- Body of a dry electronics housing for 4,000 m depth: 40 MPa outside, 1 bar inside.
- End caps, one at each end: 179.9 mm spigot, 30 mm long, with two O-rings of 5 mm cord in grooves 172 mm across. Six M6 screws on a 205 mm circle hold each cap.
- Contents: an equipment tray 435 mm long that is drawn out with one cap. At least 20 mm must stay free between tray and far cap.
- Heat leaves through metal shoes under the tray, shaped to a bore of 177.8 mm.
- The housing lies in a cradle that is made to fit it; there is room for up to 260 mm outside diameter.
- Sea water outside. Each cap carries a zinc anode, and in one of the two housings, which has 300 V inside, the caps are earthed. The cap screws must connect the tube to both.
- Two needed per year.

Sea pressure at 40 MPa decides the wall. With the bore given at 177.8 mm, I take 228.6 mm outside, a wall of 25.4 mm. The hoop stress at the bore is 2 × 40 × 114.3²/(114.3² − 88.9²) = 203 MPa. In 6061, which yields near 275 MPa, that leaves little; 7075-T6 gives a factor above two and still conducts the heat from the shoes.

The tube is 520 mm long. Less two 30 mm spigots, 460 mm remains inside, which leaves 25 mm beyond the tray.

Each end is bored to 180 mm as a seat for the seals. The gap to the groove is then 4 mm, and the 5 mm cord is squeezed by a fifth. The mouth opens to 182 mm over 3 mm, as wide as the unsqueezed rings, so they slide in without being cut.

The sea pushes the caps on, so six M6 screws per end only hold them on deck. The tube is turned from thick stock and hard-anodised. The twelve M6 threads are masked from the anodising, which insulates: through them the screws connect the tube to the caps' anodes and earth, provided that the caps are masked under the screw heads too.

CAD program (CadQuery, mm):

```python
"""Bottle."""

import cadquery as cq

PITCH = {3: 0.5, 5: 0.8, 6: 1, 8: 1.25, 10: 1.5, 12: 1.75, 14: 1.5, 16: 2, 20: 2.5, 22: 2.5, 24: 3}
BOTTLE_D = 228.6
BOTTLE_BORE = 177.8
BOTTLE_SEAT = 180
BOTTLE_L = 520
BOTTLE_PCD = 205
END_CAP_T = 30


def tapped(places, size, depth):
    """Blind threads, drilled three pitches deeper."""
    pitch = PITCH[size]
    return places.cboreHole(round(size - pitch + 0.01, 1), size, depth, depth + 3 * pitch)


bore, seat, end = BOTTLE_BORE / 2, BOTTLE_SEAT / 2, BOTTLE_L / 2
half = [(bore, end - END_CAP_T - 3), (seat, end - END_CAP_T - 2), (seat, end - 3), (seat + 1, end), (BOTTLE_D / 2, end)]
part = (
    cq.Workplane("XZ")
    .polyline(half + [(r, -z) for r, z in reversed(half)])
    .close()
    .revolve(360, (0, 0, 0), (0, 1, 0))
)
for face in (">Z", "<Z"):
    part = tapped(part.faces(face).workplane(origin=(0, 0, 0)).polarArray(BOTTLE_PCD / 2, 30, 360, 6), 6, 17)

result = part
```
